One small standoff is wanted for two places in a case packer:

- Four hold two guide rails 5 mm thick, two to each, parallel to steel deck rails. The clear gap between guide rail and deck rail is 25 mm. Each takes an M8 × 25 bolt through the guide rail.
- Two stand on steel tables, and each anchors the rear eye of its own air cylinder. The eye turns on an M8 shoulder screw, its middle 10 mm above the standoff's end. The spacer ring beside the eye is 16 mm across.
- Cylinder force: 483 N, reversing, square to the standoff.
- Both bases are stainless plate and stay in place for good.
- 72 a year.

Both places need an M8 thread in the end of something 25 mm tall, so one piece can do both jobs.

The cylinder sets the diameter. Its pull acts 25 + 10 = 35 mm above the base, which makes 483 N × 35 mm = 17 N m. A 25 mm round bar, less the hole, has a section modulus of about 1,500 mm³, so the stress is 11 N/mm². The bar also gives the 16 mm ring a full seat, and leaves room for a weld round its foot.

The thread has to run nearly the whole length. The bolt reaches 20 mm into it after passing the guide rail. A plain bar would let neither screw in, and a thread shorter than 20 mm would stop the bolt before it clamps the rail. So the M8 thread is 22.5 mm deep from the free end, on a 6.8 mm hole drilled right through.

Material is 304, like the plates it is welded to. It is sawn from bar, drilled and tapped.

CAD program (FreeCAD, mm):

```python
"""Rail spacer: its welded base lies on z = 0, its free end, with the M8 thread, on z = 25."""

import FreeCAD as App
import Part
from FreeCAD import Vector

PITCH = {3: 0.5, 4: 0.7, 5: 0.8, 6: 1, 8: 1.25, 10: 1.5, 12: 1.75, 14: 2, 16: 2, 20: 2.5}
STRIP = 5
CASE_LONG = 400
BOARD = 3
DECK_OFF = 180
DECK_RAIL_T = 6
CLOSING_OFF = CASE_LONG / 2 + 2 * BOARD + 2 + STRIP / 2
SPACER_L = CLOSING_OFF - DECK_OFF - (STRIP + DECK_RAIL_T) / 2

piece = Part.makeCylinder(25 / 2, SPACER_L)

# The M8 thread from the free end; its core hole runs right through
d, depth = 8, 22.5
core = round(d - PITCH[d] + 0.01, 1)
thread = Part.makeCylinder(d / 2, depth, Vector(0, 0, SPACER_L - depth))
core_hole = Part.makeCylinder(core / 2, SPACER_L)
piece = piece.cut(core_hole).cut(thread)

result = piece.removeSplitter()
Part.show(result)
```
